The front of a tipping bin hangs on two bolts above a cross tube. At each bolt, a pair of these pieces rises from the tube and holds the bolt on both sides of the bin's hanger.

Measured from the tube's top face:

- Bolt: M16, its axis across the vehicle, 42 mm up and 6.7 mm behind the tube's middle.
- Tube: 120.65 mm square, corners rounded by 10 mm, steel S355.
- Hanger: a bar 50.8 mm wide, reaching down to 7 mm above the tube; 1 mm of play on each side.
- The bin's front wall is 58 mm behind the bolt and must stay clear.
- Load: up to 7 kN on each pair, downward in travel and lengthwise with the bin tipped to 85°.
- The bolts must line up on a welded frame.
- 40 a year, painted with the frame.

Tipped, the bin pulls lengthwise, and that bends the lug about its foot. Each of a pair takes 3.5 kN on a lever of 42 mm, 147 N m. In 12.7 mm plate with a foot 44 mm long, this gives 147,000 / 4,098 = 36 MPa, so S355 is far from its limit and the weld has reserve too.

The shape follows the bolt: a round head of 22 mm radius about the hole, with straight flanks down to the tube. That leaves 13.7 mm of metal round the hole and 36 mm to the bin's wall. The foot lies wholly on the flat of the tube's top.

The hole is 16.5 mm, cut by laser with the outline. This half millimetre would not make up for a distorted frame, so the lugs are tacked on with the bin bolted to them. Both flanks are alike, so a lug fits on either side.

The model, in OpenSCAD:

```openscad
// Hanger lug. The origin is on the bolt's axis, in the middle of the plate; Y points up, and the tube's top is at y = -42.

$fn = 96;

LUG_T = 12.7;
HANGER_LUG_HEIGHT = 42;
BIN_LUG_R = 22;
BIN_BOLT_HOLE = 16.5;
height = HANGER_LUG_HEIGHT;
foot = 2 * BIN_LUG_R;

module lug() {
    linear_extrude(height = LUG_T, center = true)
        difference() {
            union() {
                circle(r = BIN_LUG_R);
                translate([-foot / 2, -height])
                    square([foot, height]);
            }
            circle(d = BIN_BOLT_HOLE);
        }
}

lug();
```
